A rigid thigh cuff pushes on the front of a runner's leg, and needs padding in its lower half. Measure from the cuff's lower rim, upward, and from straight ahead.

Inside, that half of the cuff is a cylinder of 66 mm radius, 52 mm high; above it the wall slopes outward. On each side a metal bar, 20 mm wide, lies against the cuff's inside, centred 90° from straight ahead. The bars have padding of their own. Below the rim the bars run on down to the knee. Between them the room inside 66 mm radius is clear for 25 mm, but a hard ear of the cuff stands just behind it: centred 42° to the leg's outer side, about 14 mm wide, down to 12.5 mm below the rim, with its inner face at 66.3 mm radius. The bare edge would press into the leg when the knee bends.

The cuff can push with 123 N at worst, and this pad may have to take all of it. It gets sweaty. Four a year.

Closed-cell foam doesn't soak up sweat, and a plain rectangle can be cut flat and glued into the cuff's curve without tooling.

The pad is 6 mm thick. It reaches 77° to each side, which stops it about 3.5 mm short of the bars and their padding. Over that arc it faces the leg with a width of 117 mm. On the 50 mm that the cuff backs, 123 N makes 123/(117 × 50) = 0.021 MPa, or 21 kPa.

Its height is 66 mm: 50 inside the cuff and a 16 mm skirt below the rim. The skirt keeps the hard edge off the leg as the knee bends, and being foam alone nearly all the way round, it gives way there. Only at the cuff's ear is it backed by hard plastic and can't swing away; there it covers the ear and reaches 3.5 mm below it.

CAD program (CadQuery, mm):

```python
"""Lower thigh pad, curved as it lies in the cuff.

z counts up from the skirt's lower edge, 16 below the cuff's rim; straight ahead is -y.
"""

import math
import cadquery as cq

PAD_T = 6
RIB_H = 11
TRACK_H = 39
CUFF_WALL = 2
PAD_WRAP = 77
THIGH_RADII = (73, 68)
SHANK_RADII = (62, 57)
PAD_SKIRT = 16


def polar(r, angle):
    return r * math.cos(math.radians(angle)), r * math.sin(math.radians(angle))


def sector(r0, r1, a0, a1):
    middle = (a0 + a1) / 2
    return (
        cq.Workplane("XY")
        .moveTo(*polar(r0, a0))
        .threePointArc(polar(r0, middle), polar(r0, a1))
        .lineTo(*polar(r1, a1))
        .threePointArc(polar(r1, middle), polar(r1, a0))
        .close()
    )


CUFF_PADS = {"upper_thigh": (THIGH_RADII[0] - CUFF_WALL, RIB_H + TRACK_H), "lower_thigh": (THIGH_RADII[1] - CUFF_WALL, RIB_H + TRACK_H + PAD_SKIRT),
             "upper_shank": (SHANK_RADII[0] - CUFF_WALL, RIB_H + TRACK_H + PAD_SKIRT), "lower_shank": (SHANK_RADII[1] - CUFF_WALL, RIB_H + TRACK_H + PAD_SKIRT)}


def cuff_pad(r, height):
    return sector(r - PAD_T, r, -90 - PAD_WRAP, PAD_WRAP - 90).extrude(height)


result = cuff_pad(*CUFF_PADS["lower_thigh"])
```
